- Floor of a round indoor robot, 78 kg loaded; up to 380 N on one castor.
- Datum: centre of the underside; y rearward, z up; mm.
- Castors below, M5: (±150, −128) and (±117, 172), holes 62 × 30; (0, −190), holes 80 × 30. Their wheels trail 17 behind the swivels.
- Posts above, M6: (±100, −126), (±186, 100), (±96, 200), (±64, −160), (±110, 45). Guide rods, M6: (±149, ±40).
- Tyres: 140 diameter, x 180 to 220, axle at y 0, z −13, moving 12 up and down. Their carriers pass through at x 132 to 166, y ±22.5; leads leave inward.
- Battery 150 × 110 on the centre; its cradle has M5 at (±45, ±72).
- Six floor sensors below, M3 pairs 26 apart: (±68, ±201), and (±194, −92) turned 45°.
- Skirt, inside radius 251, M4 along y at z 17: (±149, −192), (±216, −108), (±92, 223), (±175, 164).
- Hands reach underneath. 2,000 a year.

The plate gathers many screw positions in one plane, so it is laser cut from 4.76 mm S235 steel and painted black. That thickness equals an M5 nut's height, so the castor screws go into tapped holes without nuts.

The front posts stand 50 mm from the castors they load, and a wheel that has swung outward adds its trail of 17 mm. With 380 N on one castor, a 44 mm wide strip sees 380 × 67 / 166 = 153 MPa, below the steel's yield of 235 MPa.

The disc has a radius of 240. The rear castors' outer holes lie at 238, so a lobe there reaches 8 mm beyond their centres. The wheel arches leave 7 mm ahead of and behind each tyre. Openings for the carriers run into them, and reach inward to x 97, which gives the leads room.

Eight ears, 16 mm wide, are bent up and tapped M4 for the skirt. A 120 × 84 window saves weight, and the battery covers it. Hands reach the edges of the rim and the openings, and the laser leaves them sharp, so they are broken by 0.35 mm, above and below, before the plate is painted. The edges of the ears and of the notches beside them are drawn sharp, and are broken in the same pass, while the blank is flat.

CAD program (FreeCAD, mm):

```python
"""Base plate. A hand reaches its rim and its windows from below, so their edges are broken."""

import FreeCAD as App
import Part
from FreeCAD import Vector
from math import cos, radians, sin, sqrt

CLEAR = {2.5: 2.9, 3: 3.4, 4: 4.5, 5: 5.5, 6: 6.6}  # ISO 273 medium
EDGE_BREAK = 0.35  # on cut edges that a hand meets
SKIRT_FRONT_EARS = [(s * x, y, 100) for x, y in ((149, 192), (216, 108)) for s in (-1, 1)]  # across, out and up, where the shell meets an ear of the chassis
SKIRT_REAR_EARS = [(s * x, y, 100) for x, y in ((92, 223), (175, 164)) for s in (-1, 1)]
ARCH_Y = 77
CASTOR_H = 83
SIDE_CASTOR = dict(wheel=56, wide=32, crown=9, high=CASTOR_H, holes=(62, 30))
MID_CASTOR = dict(wheel=60, wide=46, crown=20, high=CASTOR_H, holes=(80, 30))
CASTORS, MID_CASTOR_AT = [(s * x, y) for x, y in ((150, -128), (117, 172)) for s in (-1, 1)], (0, -190)
CASTOR_LAND = 8
TYRE_X = 180
PLATE_T, PLATE_R, EAR_W = 4.76, 240, 16  # as thick as an M5 nut is high
GUIDE_X = 149
ROD_Y = 40
CARRIER_WAY = (104, 56)
POSTS = [(s * x, y) for x, y in ((100, -126), (186, 100), (96, 200)) for s in (-1, 1)]  # the battery slides out between the last two
LOW_POSTS = [(s * x, y) for x, y in ((64, -160), (110, 45)) for s in (-1, 1)]
BASE_WINDOW = (120, 84, 16)  # it saves weight, and the battery closes it
CRADLE_HOLES = (90, 144)
CLIFFS = [(s * x, y, s * turn) for x, y, turn in ((68, -201, 0), (194, -92, 45), (68, 201, 180)) for s in (-1, 1)]  # front, side and rear: x, y, heading
CLIFF_EAR = 13
FAR = 1400


def corners(size, at=(0, 0)):
    return [(at[0] + i * size[0] / 2, at[1] + j * size[1] / 2) for i in (-1, 1) for j in (-1, 1)]


def rounded_block(width, depth, r, at=(0, 0)):
    """A block as thick as the plate, with round upright edges, centred on a place."""
    block = Part.makeBox(width, depth, PLATE_T, Vector(at[0] - width / 2, at[1] - depth / 2, 0))
    return block.makeFillet(r, [e for e in block.Edges if e.BoundBox.ZLength > PLATE_T / 2])


def flange(at, width, t, r, height):
    """A bend and its leg, forward and up. at: the middle of the sheet's edge, on its underside; height: of the leg's flat."""
    def point(out, up):
        return at + Vector(-width / 2, -out, up)

    def on(radius, turn):
        return point(radius * sin(turn), t + r - radius * cos(turn))

    a = radians(90)
    leg = Vector(0, 0, height)
    inner = Part.Arc(on(r, 0), on(r, a / 2), on(r, a)).toShape()
    outer = Part.Arc(on(r + t, a), on(r + t, a / 2), on(r + t, 0)).toShape()
    sides = Part.makePolygon([on(r, a), on(r, a) + leg, on(r + t, a) + leg, on(r + t, a)])
    end = Part.makeLine(on(r + t, 0), on(r, 0))
    profile = Part.Wire([inner] + sides.Edges + [outer, end])
    return Part.Face(profile).extrude(Vector(width, 0, 0))


def holes(places, d):
    """Drills for round holes through the plate."""
    return [Part.makeCylinder(d / 2, PLATE_T + 2, Vector(x, y, -1)) for x, y in places]


def castor_holes():
    return [p for at in CASTORS for p in corners(SIDE_CASTOR["holes"], at)] + corners(MID_CASTOR["holes"], MID_CASTOR_AT)


RODS = [(s * GUIDE_X, t * ROD_Y) for s in (1, -1) for t in (-1, 1)]
CLIFF_SCREWS = [(x + i * CLIFF_EAR * cos(radians(turn)), y + i * CLIFF_EAR * sin(radians(turn)))
                for x, y, turn in CLIFFS for i in (-1, 1)]


def base_deck():
    width, depth = (pitch + 2 * CASTOR_LAND for pitch in SIDE_CASTOR["holes"])
    lands = [rounded_block(width, depth, CASTOR_LAND, at) for at in CASTORS[2:]]
    windows = [rounded_block(100, 2 * ARCH_Y, 6, (s * (TYRE_X + 41), 0)) for s in (-1, 1)]
    windows += [rounded_block(*CARRIER_WAY, 6, (s * GUIDE_X, 0)) for s in (-1, 1)]
    windows.append(rounded_block(*BASE_WINDOW))

    plate = Part.makeCylinder(PLATE_R, PLATE_T).multiFuse(lands).removeSplitter()
    for window in windows:
        plate = plate.cut(window)
    plate = plate.removeSplitter().Solids[0]

    # The rim and the windows, above and below, but not the screw holes
    plate = plate.makeChamfer(EDGE_BREAK, [e for e in plate.Edges if e.BoundBox.ZLength < 1])

    drills = holes(POSTS + LOW_POSTS + RODS, CLEAR[6])
    drills += holes(corners(CRADLE_HOLES), CLEAR[5])
    drills += holes(castor_holes(), 5)
    drills += holes(CLIFF_SCREWS, 3)
    return plate.cut(drills)


deck = base_deck()
t = PLATE_T
r = 5
level = CASTOR_H
front_ears = SKIRT_FRONT_EARS
rear_ears = SKIRT_REAR_EARS
ear_holes = (4, 4)
radius = PLATE_R - 1  # the ears start inside the rim's broken edge

part = deck
for turn, ears, d in zip((0, 180), (front_ears, rear_ears), ear_holes):
    for x, y, z in ears:
        start, up = y - t - r, z - level
        root = min(start - 3, sqrt(max(radius**2 - (abs(x) + EAR_W / 2) ** 2, 0)))
        notch = Part.makeBox(EAR_W + 2 * t, FAR, FAR, Vector(x - EAR_W / 2 - t, -start + 2 - FAR, -FAR / 2))
        ear = Part.makeBox(EAR_W, start - root, t, Vector(x - EAR_W / 2, -start, 0))
        ear = ear.fuse(flange(Vector(x, -start, 0), EAR_W, t, r, up - t - r + 8))
        ear = ear.cut(Part.makeCylinder(d / 2, t + 2, Vector(x, -y - 1, up), Vector(0, 1, 0)))
        notch.rotate(Vector(0, 0, 0), Vector(0, 0, 1), turn)
        ear.rotate(Vector(0, 0, 0), Vector(0, 0, 1), turn)
        part = part.cut(notch).fuse(ear).removeSplitter()

result = part
Part.show(result)
```
